- Carries an encoder's board on the rear shield of a motor, centred on the shaft. The shield reaches about 95 °C, and the board should feel as little of it as possible.
- Datum: the shield's rear face, z = 0, away from the motor; y up.
- Shield: central hole 20 mm across and 1 mm deep with open space behind; three M2 threads 4.1 deep on a 35 mm circle at 90, 210 and 330°; a blind hole 2.7 mm across and 3.3 deep at (0, -18).
- Board: 41 mm across, cut off straight at y = -13, 1.6 thick, its near face at z = 7. Holes of 2.4 mm lie over the threads, and two of 1.6 mm at 30 and 150° on the same circle. Screws are M2 x 12.
- A rotating magnet holder, 9 mm across, passes through the middle up to z = 4.5.
- It must not be possible to fit it turned round.
- 12,000 a year.

The seat is a spacer that locates and insulates, with many small pegs, so it is moulded in PBT-GF30, which stays stable in size at this heat.

A plate 1.5 mm thick and 41 mm across lies on the shield. A hub of 19.85 mm centres it in the 20 mm hole. The hub is open inside, about 17 mm, so the magnet holder runs clear.

Of the seat, the board touches only five posts, 7 mm high with 1° of draft, and 5.5 mm of air stays under it. Three posts, 5 mm across at the top, take the screws, which reach 3.4 mm into the shield's threads. The other two end in 1.4 mm pegs for the board's 1.6 mm holes.

The screws bridge the seat, and in plain steel they carry far more heat than the posts: 3 x 50 W/m K x 2.07 mm² / 8.6 mm is about 0.036 W/K, against some 0.0024 W/K for all five posts. Stainless screws, at 15 W/m K, bring that down to 0.011 W/K and should be used.

A 2.5 mm peg at (0, -18) enters the shield's blind hole. The three screws alone would allow three positions; this peg leaves one.

The two 1.4 mm pegs alone would let the board go on the seat turned by a third: one would enter a hole, and the other would stand free beyond the board's straight edge. So a stop, 3 mm across at the top and as high as the pegs, stands at (10, -15.5), about 1 mm clear of that edge. A board turned either way is round there, and the stop holds it 2.2 mm above the level of the posts.

The model, in CadQuery:

```python
"""Encoder seat. Centres the board on the shaft and keeps the shield's heat from it."""

import math
import cadquery as cq

EDGE = 0.3
CLEARANCE = {2: 2.4, 2.5: 2.9, 3: 3.4}
SHIELD_HOLE = 20
MOULD_DRAFT = 1
SEAT_D, SEAT_T, SEAT_H, SEAT_SPIGOT_L, SEAT_PLAY, POST_D, PIN_POST_D = 41, 1.5, 7, 1.2, 0.15, 5, 3
POST_CIRCLE = 35
POST_ANGLES = (90, 210, 330)
PIN_ANGLES = (30, 150)
PIN_D = 1.4
PIN_L = 2.2
SEAT_KEY_XY = (0, -18)
SEAT_KEY_D = 2.5
SEAT_KEY_L = 3
STOP_XY, STOP_D, STOP_H = (10, -15.5), 3, SEAT_H + PIN_L  # behind the board's straight edge: a turned board lands on it


def polar(radius, angle):
    return radius * math.cos(math.radians(angle)), radius * math.sin(math.radians(angle))


def slope(angle):
    return math.tan(math.radians(angle))


POST_XY = [polar(POST_CIRCLE / 2, a) for a in POST_ANGLES]
PIN_XY = [polar(POST_CIRCLE / 2, a) for a in PIN_ANGLES]


def drafted(places, d, height):
    """Round posts on the floor, d across at the top and wider below by the mould's draft."""
    post = cq.Solid.makeCone(d / 2 + height * slope(MOULD_DRAFT), d / 2, height)
    return cq.Workplane("XY").pushPoints(places).eachpoint(lambda loc: post.moved(loc))


hub = (SHIELD_HOLE - SEAT_PLAY) / 2
seat = (
    cq.Workplane("XZ")
    .polyline([(hub - SEAT_T, -SEAT_SPIGOT_L), (hub - EDGE, -SEAT_SPIGOT_L), (hub, EDGE - SEAT_SPIGOT_L), (hub, 0), (SEAT_D / 2, 0), (SEAT_D / 2, SEAT_T), (hub - SEAT_T, SEAT_T)])
    .close()
    .revolve(360, (0, 0, 0), (0, 1, 0))
)
for places, d in ((POST_XY, POST_D), (PIN_XY, PIN_POST_D)):
    seat = seat.union(drafted(places, d, SEAT_H))
pins = cq.Workplane("XY", origin=(0, 0, SEAT_H)).pushPoints(PIN_XY).circle(PIN_D / 2).extrude(PIN_L)
key = cq.Workplane("XY").pushPoints([SEAT_KEY_XY]).circle(SEAT_KEY_D / 2).extrude(-SEAT_KEY_L)
seat = (
    seat.union(pins)
    .union(drafted([STOP_XY], STOP_D, STOP_H))
    .union(key)
    .edges("<Z or >Z")
    .chamfer(EDGE)
    .cut(drafted(POST_XY, CLEARANCE[2], SEAT_H))
)

result = seat
```
